Job: hold a small magnet off-centre on a turning stem, so that switches outside can sense the stem's angle. 5,000 a year.

Datum: the stem's axis and the shoulder on which the carrier sits, z rearward.
- Stem: Ø4.4, 5 mm long, with a flat 1.8 from the axis on the magnet's side. The shoulder is Ø5.8.
- A washer, Ø7, is screwed against the stem's end at z 5. The screw's force must pass through the stem alone.
- Magnet: Ø3 × 3, axis parallel to the stem at R4.6, middle near z 3.4. It goes in from behind.
- The fixed cover around it has a bore of Ø14.5.
- The stem swings 180° to and fro three times a second and stops hard.
- The carrier must not disturb the field. It may be glued.

A plastic leaves the field alone, and PA6-GF30 keeps walls of 0.8 mm stiff enough. The outline is a round hub that runs into a rounded arm, just large enough for stem and magnet. It ends at R7, about 0.3 mm inside the cover, and has 0.6° of draft from a parting line at the front face.

The bore follows the stem, flat included, with 0.15 mm of play on the diameter. The flat sets the magnet's angle, and glue takes up the play. At 4.85 mm the carrier is 0.15 shorter than the stem, so the washer tightens on metal and never squeezes the plastic.

The magnet's pocket is Ø3.15 and 3 mm deep, open at the rear, which puts the magnet's middle at z 3.35. The washer overlaps the magnet's inner edge by 0.4 mm, so it can't leave its pocket even if the glue fails.

The part in build123d (millimetres):

```python
"""Magnet carrier."""

from build123d import *

EDGE = 0.2  # added to the hub's wall
MOULD_PLAY = 0.15
DRAFT = 0.6  # degrees, on mouldings
STEM_D, STEM_L, STEM_FLAT = 4.4, 5, 1.8
MAGNET_D = 3
MAGNET_L = 3
MAGNET_R = 4.6
CARRIER_WALL = 0.9
CARRIER_T = STEM_L - MOULD_PLAY  # the rotor screw clamps through steel alone

with BuildPart() as carrier:
    with BuildSketch() as outline:
        Circle(STEM_D / 2 + CARRIER_WALL + EDGE)
        with Locations((MAGNET_R / 2, 0)):
            SlotCenterToCenter(MAGNET_R, MAGNET_D + 2 * CARRIER_WALL)
        fillet([v for v in outline.vertices() if 0 < v.X < MAGNET_R - EDGE], CARRIER_WALL)
    extrude(amount=CARRIER_T)
    draft(carrier.faces().filter_by(Axis.Z, reverse=True), Plane.XY, DRAFT)
    with BuildSketch():
        Circle((STEM_D + MOULD_PLAY) / 2)
        with Locations((STEM_FLAT + MOULD_PLAY / 2, 0)):
            Rectangle(STEM_D, STEM_D, align=(Align.MIN, Align.CENTER), mode=Mode.SUBTRACT)
    extrude(amount=CARRIER_T, mode=Mode.SUBTRACT)
    with Locations((MAGNET_R, 0, CARRIER_T)):
        Hole((MAGNET_D + MOULD_PLAY) / 2, MAGNET_L)

result = carrier.part
```
